A camera column hangs from a swinging frame by two pivots. This piece joins one pivot to one of the column's struts, a 40 × 20 aluminium tube with 2 mm walls, standing upright. Crews must be able to loosen it and slide the strut to balance the column.

Measure from the pivot axis and the frame's outer face. The strut's near face is 25 away. The pivot pin's collar, Ø19, ends 3 from the frame; behind it the pin has a Ø12 spigot 8.5 long and an M6 screw through its middle. Nothing else may come nearer than 10 to the frame beyond 12 mm from the axis. Two straps cross the strut's far face, 29 above and below the axis, with M4 screws 24 either side. A safety rope's eye takes an M6 screw from below, 7 from the strut's near face. An M5 bolt crosses the strut's 40 mm width, 50 above the axis; its head and nut land on the clamp if the strut slips.

The pivot carries up to 280 N. The safety rope hangs slack and catches the column with a jerk if a pivot fails, so its fixing must hold the rope's full strength, 5 kN. Twelve a year, used in rain.

Clamping has to hold the tube without marking it, yet let go easily. I mill a 56 × 72 mm block from 6061 with a channel 40.4 wide, so the strut slides with 0.4 mm of play. The lugs end 0.5 mm short of the strut's far face; the straps therefore press on the tube and not on the lugs. With 1 kN in each of four M4 screws, friction on two faces is 4 × 1,000 × 0.15 × 2 = 1,200 N against 280.

Between the straps the lugs are cut down to half the strut's depth, which saves weight. The wall behind the strut is 14 mm thick. From it a Ø22 boss reaches 8 mm towards the frame and meets the pin's collar, leaving 11 mm free round it. The boss has a Ø12 bore 9 deep for the spigot, then an M6 thread. The wall's lower edge takes the safety rope's M6, 17 mm deep. The taut rope pulls mostly across this screw: 5,000 / 20.1 = 249 MPa, where stainless A2-70 shears at about 420. A jerk over 1,200 N drags the strut through the clamp until its M5 bolt lands on the lugs, about 10 mm lower; at 5 kN each end of that bolt takes 2,500 / 14.2 = 176 MPa.

The model, in CadQuery:

```python
"""Strut clamp. The origin is on the pivot axis, on the wall's face 11 out from the frame; z points to the strut, y up."""

import cadquery as cq

PITCH = {2.5: 0.45, 3: 0.5, 4: 0.7, 5: 0.8, 6: 1, 8: 1.25, 10: 1.5, 12: 1.5, 16: 1}
LEAD = 0.5
TUBE_PLAY = 0.4
FRAME_W = 340
GEAR_GAP = 11
PIN_BOSS_D = 22
PIN_BOSS = 8
PIN_SPIGOT_D = 12
PIN_SPIGOT = 9
STRUT_PITCH = 410
STRUT_W = 40
STRUT_T = 20
CLAMP_W = 56
CLAMP_H = 72
STRAP_W = 14
CLAMP_SCREW_X = 24
CLAMP_NIP = 0.5
CLAMP_WALL = (STRUT_PITCH - STRUT_T - FRAME_W) / 2 - GEAR_GAP
STRAP_Y = (CLAMP_H - STRAP_W) / 2
STAND = (True, True, False)
CENTRE = [(0, 0)]


def corners(x, y):
    return [(-x, -y), (x, -y), (x, y), (-x, y)]


def drill(body, face, points, diameter, depth):
    return body.cut(cq.Workplane(face).pushPoints(points).circle(diameter / 2).extrude(-depth))


def tap(body, face, points, size, depth):
    """A thread over its deeper core hole; the pivot screw's opens into the channel."""
    body = drill(body, face, points, size, depth)
    return drill(body, face, points, round(size - PITCH[size], 1), depth + 3 * PITCH[size])


def pin_socket(body, thread):
    """A boss that reaches toward the frame and takes the spigot and the screw of the pivot pin."""
    mouth = cq.Plane(origin=(0, 0, -PIN_BOSS), xDir=(1, 0, 0), normal=(0, 0, -1))
    body = body.union(cq.Workplane("XY").circle(PIN_BOSS_D / 2).extrude(-PIN_BOSS))
    # A fitted bore with its lead-in.
    body = drill(body, mouth, CENTRE, PIN_SPIGOT_D, PIN_SPIGOT)
    body = body.faces("<Z").edges(cq.selectors.RadiusNthSelector(0)).chamfer(LEAD)
    return tap(body, mouth, CENTRE, 6, PIN_BOSS + thread)


CLAMP_BOND = cq.Plane(origin=(0, -CLAMP_H / 2, CLAMP_WALL / 2), xDir=(-1, 0, 0), normal=(0, -1, 0))


def clamp_body():
    """Its lugs stop short of the strut's outer face, so that the straps squeeze the tube."""
    top = CLAMP_WALL + STRUT_T - CLAMP_NIP
    channel = (
        cq.Workplane("XY")
        .box(STRUT_W + TUBE_PLAY, CLAMP_H, top, centered=STAND)
        .translate((0, 0, CLAMP_WALL))
    )
    gap = (
        cq.Workplane("XY")
        .box(CLAMP_W, CLAMP_H - 2 * STRAP_W, top, centered=STAND)
        .translate((0, 0, CLAMP_WALL + STRUT_T / 2))
    )
    clamp = cq.Workplane("XY").box(CLAMP_W, CLAMP_H, top, centered=STAND).cut(channel).cut(gap)
    lugs = cq.Plane(origin=(0, 0, top), xDir=(1, 0, 0), normal=(0, 0, 1))
    clamp = tap(clamp, lugs, corners(CLAMP_SCREW_X, STRAP_Y), 4, 11)
    return pin_socket(clamp, CLAMP_WALL)


def make_strut_clamp():
    return tap(clamp_body(), CLAMP_BOND, CENTRE, 6, 17)


result = make_strut_clamp()
```
